- Covers the air inlets in the middle of a centrifuge's lid, without choking them.
- Datum: the lid's axis and the top of the floor that the inlets pierce.
- Floor: 4.5 mm thick, flat to radius 39.6 mm. Around it a wall curves up and leans out at 45°; it is at radius 45 mm, 3 mm above the floor. The lid's crown is 13 mm above the floor, and the cap should stay below it.
- Inlets: four curved slots between radii 19 and 25 mm, centred 90° apart. Each spans 48° plus its round ends; together they open 555 mm².
- Pushed on by hand from above, with no screws or glue. It must stay on when the lid swings 104° open.
- Wiped with 70% ethanol.
- Quantity: 2,000 a year.

The lid's four slots do all the fixing. Two hooks, 12 mm wide, pass through one opposite pair and catch 0.6 mm under the floor's edge. Two ribs, 1.6 mm thick, stand on the floor and dip into the other pair, which they leave open. Hooks and ribs clear the slots' outer edges by 0.1 mm, which centres the cap.

The ribs hold the cap's edge 3 mm above the floor. At 81 mm across, the cap leaves 2.9 mm to the curved wall: 2π × 41 × 2.9 = 750 mm², more than the slots' 555 mm², so the cap isn't the tightest place for the air.

The barbs lie 0.25 mm below the floor, so they snap home fully and then hang unloaded, which matters for ABS wiped with ethanol.

It is injection moulded, with slides for the barbs. The disc is 2 mm thick and its top lies 7.5 mm above the floor, below the lid's crown.

The part in build123d (millimetres):

```python
"""Centre cap. A crowned disc that stands on two ribs over the air inlet, held by two hooks.

z counts from the bench that the centrifuge stands on; the top of the lid's floor is at z = 213.5.
"""

from build123d import *

DRAFT = 0.6
UP = (0, 0, 1)
DOWN = (0, 0, -1)
ON_FLOOR = (Align.CENTER, Align.CENTER, Align.MIN)
LID_T = 4.5
INLET_R = 25
WELL_Z = 209
CAP_R, CAP_Z, CAP_T, CAP_CROWN, BARB = 40.5, 216.5, 2, 2.5, 0.6
HOOK_W, HOOK_T, HOOK_Z = 12, 1.2, WELL_Z - 0.25


def turned(*points, round_at=(), radius=1):
    """A solid of revolution about z, from its (r, z) outline."""
    with BuildPart() as p:
        with BuildSketch(Plane.XZ) as s:
            Polygon(*points)
            if round_at:
                fillet([s.vertices().sort_by_distance(points[k])[0] for k in round_at], radius)
        revolve()
    return p.part


def drafted(plan, z0, z1, top_r=0):
    """The plan, lying at z0, drawn to z1 with draft, its far edge rounded."""
    with BuildPart() as p:
        with BuildSketch(Plane.XY.offset(z0)):
            add(plan)
        extrude(amount=abs(z1 - z0), dir=UP if z1 > z0 else DOWN, taper=DRAFT)
        if top_r:
            fillet(p.edges().group_by(Axis.Z)[-1 if z1 > z0 else 0], top_r)
    return p.part


def holes(places, d, plane=Plane.XY, depth=400):
    """Holes from a plane, along its normal."""
    with Locations(plane), Locations(*places):
        Cylinder(d / 2, depth, align=ON_FLOOR, mode=Mode.SUBTRACT)


def level(z):
    return Plane.XY.offset(z)


crown = lambda r: CAP_Z + CAP_CROWN * (1 - (r / CAP_R) ** 2)
seat, neck = WELL_Z + LID_T, INLET_R - 0.1
with BuildPart() as p:
    with BuildSketch(Plane.XZ):
        with BuildLine():
            TangentArc((0, crown(0)), (CAP_R, CAP_Z), tangent=(1, 0))
            TangentArc((0, crown(0) + CAP_T), (CAP_R - 0.1, CAP_Z + CAP_T), tangent=(1, 0))
            Line((CAP_R, CAP_Z), (CAP_R - 0.1, CAP_Z + CAP_T))
            Line((0, crown(0)), (0, crown(0) + CAP_T))
        make_face()
    revolve()
    fillet(p.edges().filter_by(GeomType.CIRCLE).filter_by(lambda e: CAP_R - 1 < e.radius < CAP_R - 0.05), 1)
    holes([(0, 0)], 7, level(crown(0) + CAP_T - 0.4))
    hook = turned((neck - HOOK_T, crown(neck) + 1), (neck - HOOK_T + 0.2, WELL_Z - 3), (neck - 0.3, WELL_Z - 3), (INLET_R + BARB, HOOK_Z - 0.5), (INLET_R + BARB, HOOK_Z),
                  (neck, HOOK_Z), (neck, CAP_Z), (neck + 1, CAP_Z), (neck + 1.1, crown(neck) + 1))
    rib = turned((neck - 4, crown(neck) + 1), (neck - 3.8, WELL_Z), (neck - 0.2, WELL_Z), (neck, seat), (neck + 7, seat), (neck + 7.1, crown(neck + 7) + 1))
    for section, plan in ((hook, (2 * CAP_R, HOOK_W)), (rib, (1.6, 2 * CAP_R))):
        add(section & drafted(Face.make_rect(*plan), crown(0), WELL_Z - 4))

result = p.part
```
